This piece ends the upper arm of a delta robot and carries the bar on which two forearm rods hang. Take the tube's axis as z, outward, with z = 0 at the bar, and x downward. The carbon tube, 60 mm outside and 48 inside, ends at z = −10.5 and has 6 mm cross holes along y at z = −21 and −32 for 5 mm pins, 10 long. The bar is 24 mm thick and lies along y at x = 40. Toward the tube it has two flats at 90° to each other, each 11 mm from its axis, and a third between them at 11 mm. An M8 screw comes through its middle and reaches x = 16; a 4 mm dowel, 12 long, sits at y = 10. An M8 plug closes the outer end. One rod can pull 1.4 kN, and unequal rods twist the bar with 60 N m. Dry indoor use; 120 a year.

The cap must join a round tube to a bar that is twisted at every stroke, and it rides on the arm's tip, so it is aluminium 6061, turned and then milled, and anodised.

A 60.2 mm bore leaves 0.1 mm for epoxy all round. The tube sits 27.5 mm deep, which gives about 5,200 mm² of bond. If the 60 N m twists the tube, the shear is 60,000 / (5,200 × 30) = 0.4 MPa. Four pin holes, two on each side, back up the bond through the 4.9 mm wall.

The end is solid for 22 mm, which gives room for the bar's seat: a 90° vee cut across the underside. Its flanks take the twist, so the screw only has to clamp. The vee's floor stays 0.5 mm clear of the bar, so the flanks always seat first. The M8 thread is 16 mm deep, and one dowel hole beside it places the bar lengthwise. The plug's M8 thread is in the end face.

CAD program (OpenSCAD, mm):

```openscad
// Elbow cap.

$fn = 96;
EPS = 0.01;

ARM_DROP = 40;
LEAD = 0.5;  // lead-in chamfers
GLUE = 0.1;  // bond line
PRESS = 0.02;
PITCH = [[3, 0.5], [4, 0.7], [5, 0.8], [6, 1], [8, 1.25], [12, 1.75]];
ARM_PIN = 5;
ARM_PIN_L = 10;
TUBE_D = 60;
// a diameter, then three places along the tube from the bar's axis
ELBOW_D = 70;
ELBOW_END = 12;
ELBOW_FLOOR = -10;
ELBOW_MOUTH = -38;
ELBOW_PINS = [-21, -32];
PLUG_TAP = 10;
BAR_FLAT = 11;
BAR_TAP = 16;
VEE_FLOOR = 11.5;
VEE_SLOT = 9;
BAR_DOWEL = 4;
BAR_DOWEL_Y = 10;
BAR_DOWEL_SEAT = 8;

module bore(d, deep) {
    translate([0, 0, -deep])
        cylinder(h = deep + EPS, d = d);
}

// A bore with its lead-in.
module seat(d, deep) {
    bore(d, deep);
    translate([0, 0, -LEAD])
        cylinder(h = LEAD + EPS, r1 = d / 2, r2 = d / 2 + LEAD + EPS);
}

function core_d(d) = round((d - lookup(d, PITCH) + 0.01) * 10) / 10;

function core_deep(d, deep) = deep + 3 * lookup(d, PITCH);

module tapped(d, deep) {
    bore(d, deep);
    bore(core_d(d), core_deep(d, deep));
}

ELBOW_R = 4;  // rounding of the closed end
ELBOW_OUT = concat(
    [[ELBOW_D / 2 - 1, ELBOW_MOUTH], [ELBOW_D / 2, ELBOW_MOUTH + 1]],
    [for (a = [0 : 3.75 : 90])
        [ELBOW_D / 2 - ELBOW_R + ELBOW_R * cos(a), ELBOW_END - ELBOW_R + ELBOW_R * sin(a)]]
);
ELBOW_IN = [
    [0, ELBOW_END],
    [0, ELBOW_FLOOR],
    [TUBE_D / 2 + GLUE, ELBOW_FLOOR],
    [TUBE_D / 2 + GLUE, ELBOW_MOUTH + LEAD],
    [TUBE_D / 2 + GLUE + LEAD, ELBOW_MOUTH]
];
VEE_APEX = VEE_FLOOR - BAR_FLAT * sqrt(2);  // where the flanks would meet, from the floor

module vee() {
    half = [
        [VEE_SLOT / 2, 0],
        [VEE_SLOT / 2, VEE_APEX + VEE_SLOT / 2],
        [VEE_FLOOR - VEE_APEX, VEE_FLOOR]
    ];
    rotate([90, 0, 0])
        linear_extrude(ELBOW_D, center = true)
            polygon(concat(half, [for (i = [2 : -1 : 0]) [-half[i][0], half[i][1]]]));
}

// The vee, thread and dowel hole that hold the bar, from the middle of the vee's floor; the bar runs along y.
module bar_seat() {
    vee();
    tapped(8, BAR_TAP);
    translate([0, BAR_DOWEL_Y, 0]) {
        seat(BAR_DOWEL - PRESS, BAR_DOWEL_SEAT);
        bore(BAR_DOWEL - 0.2, BAR_DOWEL_SEAT + 1);
    }
}

module cap() {
    difference() {
        rotate_extrude($fn = 192)
            polygon(concat(ELBOW_OUT, ELBOW_IN));
        translate([ARM_DROP - VEE_FLOOR, 0, 0])
            rotate([0, 90, 0])
                bar_seat();
        translate([0, 0, ELBOW_END])
            tapped(8, PLUG_TAP);
        for (s = [1, -1], z = ELBOW_PINS)
            translate([0, s * ELBOW_D / 2, z])
                rotate([-s * 90, 0, 0])
                    seat(ARM_PIN, ARM_PIN_L);
    }
}

cap();
```
